Each of the four toothed pulleys in a robot's wrist is open on its outer side, so that the belt can be slipped on last. Something must then hold the pulley on its shaft and the belt on the pulley. Distances are from the pulley's outer face.

What it meets:
- Pulley: 37 mm over the teeth, 10 mm bore with a 0.5 mm chamfer.
- Shaft: ends 0.5 mm below the face, takes an M4 cap screw with a head 7 mm wide and 4 mm high.
- Belt: 9 mm wide, 1 mm below the face; its back stands 1.6 mm above the teeth.
- Cover: 9 mm outside the face. Side walls: 34 mm from the axis.

It turns at up to 5,500 rpm in a dry room. The four per robot make 1,200 a year.

One disc can do both jobs. Its middle carries the screw's force across the shaft's end to the pulley, and its edge serves as the belt's missing rim.

The belt's back lies at a radius of 18.5 + 1.6 = 20.1 mm. A diameter of 41 mm reaches 20.5 and so covers the belt's whole edge. More would only add mass at speed.

The hole is 4.5 mm, which leaves the 7 mm screw head a ring to press on. The washer meets the pulley outside the 11 mm mouth of its bore, so it has to bridge about 2 mm on each side of the head. S355 at 2.5 mm does that without dishing noticeably. Washer and head together stand 6.5 mm out of the pulley, 2.5 mm short of the cover.

At 1,200 a year a flat ring is cheapest laser-cut. Tumbling takes off the burr that would otherwise cut into the belt.

The model, in build123d:

```python
"""Pulley washer."""

from build123d import *

CLEARANCE = {3: 3.4, 4: 4.5, 5: 5.5, 6: 6.6, 8: 9, 10: 11, 12: 13.5, 16: 18}
WASHER_D = 41
WASHER_T = 2.5


def half_section(outline):
    """The sketch of a turned shape: (radius, z) corners, with a third number where one is rounded."""
    with BuildSketch(Plane.XZ) as sketch:
        Polygon(*[p[:2] for p in outline], align=None)
        for r, z, radius in (p for p in outline if len(p) == 3):
            fillet(sketch.vertices().sort_by_distance((r, z, 0))[0], radius)
    return sketch.sketch.face()


def spin(outline, plane=Plane.XY, mode=Mode.ADD):
    """Revolves an outline about the plane's z axis."""
    revolve(plane.location * half_section(outline), Axis(plane.origin, plane.z_dir), mode=mode)


def steps(*stages):
    """An outline from (diameter, from z, to z) stages."""
    return [p for d, z0, z1 in stages for p in ((d / 2, z0), (d / 2, z1))]


def ring(bore, d, z0, z1):
    return steps((d, z0, z1), (bore, z1, z0))


with BuildPart() as washer:
    spin(ring(CLEARANCE[4], WASHER_D, 0, WASHER_T))

result = washer.part
```
